This gear turns a robot's load plate through a slewing ring with 150 outer teeth of module 2. The drive shaft stands 180 mm from the ring's centre. It is 16 mm in diameter with a 5 mm key, has an M6 thread in its end for a screw and an 18 mm washer, and is 28.5 mm long above its shoulder. From that shoulder as datum, the ring's teeth lie between 9 and 30 mm up, and a rotating disc, 304 mm across and centred on the ring, passes right at 30 mm. Up to 8 mm, the shaft runs inside a 50 mm hole in the frame. Peak torque is 47 N·m either way, with frequent reversals. The ring's teeth run out a little. 300 a year.

The centre distance fixes the size: 2 × 180 / 2 − 150 = 30 teeth. The tooth force at peak is 47 / 0.030 = 1.57 kN, which over 19 mm of face gives about 115 MPa at the root. I use 42CrMo4 with induction-hardened teeth, as each tooth here meets the ring five times a turn of the plate.

The teeth run from 10 to 29 mm above the shoulder, inside the ring's width and 1 mm below the disc. A 30 mm hub fills the 10 mm beneath, reaches into the frame's hole, and lets the key work over the full length: 47 N·m on 2 mm of key height is about 110 MPa. There is still 4.7 mm of hub outside the keyway.

The teeth are thinned for 0.25 mm of backlash, so the ring's run-out can't jam the mesh. The bore is ground last, after hardening.

CAD program (CadQuery, mm):

```python
"""Pinion. The teeth start at z = 0; the hub's end, at z = -10, stands on the shaft's shoulder."""

import math
import cadquery as cq

KEY_ROOM = 0.3
BACKLASH = 0.1
RING_MODULE = 2
PINION_TEETH = 30
PINION_BACKLASH = 0.25  # takes up the run-out of the ring's teeth
PINION_W, PINION_HUB_D, PINION_HUB, PINION_BORE, PINION_KEY = 19, 30, 10, 16, (5, 2)


def sin(angle):
    return math.sin(math.radians(angle))


def cos(angle):
    return math.cos(math.radians(angle))


def tan(angle):
    return math.tan(math.radians(angle))


def gear_outline(module, teeth, first_tooth, backlash=BACKLASH):
    """Involute spur teeth, 20 degrees."""
    pitch_r = module * teeth / 2
    base_r, tip_r, root_r = pitch_r * cos(20), pitch_r + module, pitch_r - 1.25 * module
    foot_r = max(base_r, root_r + 0.3 * module)

    def half_tooth(r):
        pressure = math.degrees(math.acos(base_r / r))
        return 90 / teeth - math.degrees(backlash / 2 / pitch_r) + math.degrees(tan(20) - tan(pressure)) - 20 + pressure

    def at(r, angle):
        return r * cos(angle), r * sin(angle)

    outline = cq.Workplane("XY").moveTo(*at(foot_r, first_tooth - half_tooth(foot_r)))
    for k in range(teeth):
        middle, step = first_tooth + 360 * k / teeth, 360 / teeth
        outline = (
            outline
            .threePointArc(at(pitch_r, middle - half_tooth(pitch_r)), at(tip_r, middle - half_tooth(tip_r)))
            .threePointArc(at(tip_r, middle), at(tip_r, middle + half_tooth(tip_r)))
            .threePointArc(at(pitch_r, middle + half_tooth(pitch_r)), at(foot_r, middle + half_tooth(foot_r)))
            .threePointArc(at(root_r - 0.03 * module, middle + step / 2), at(foot_r, middle + step - half_tooth(foot_r)))
        )
    return outline.close()


hub = cq.Workplane("XY").circle(PINION_HUB_D / 2).extrude(-PINION_HUB)
hub_end = cq.Workplane("XY", origin=(0, 0, -PINION_HUB))
bore = hub_end.circle(PINION_BORE / 2).extrude(PINION_HUB + PINION_W)
keyway = (
    hub_end
    .rect(PINION_BORE / 2 + PINION_KEY[1] + KEY_ROOM, PINION_KEY[0], centered=(False, True))  # keyway, DIN 6885
    .extrude(PINION_HUB + PINION_W)
)

result = (
    gear_outline(RING_MODULE, PINION_TEETH, 90, PINION_BACKLASH)
    .extrude(PINION_W)
    .union(hub)
    .cut(bore)
    .cut(keyway)
)
```
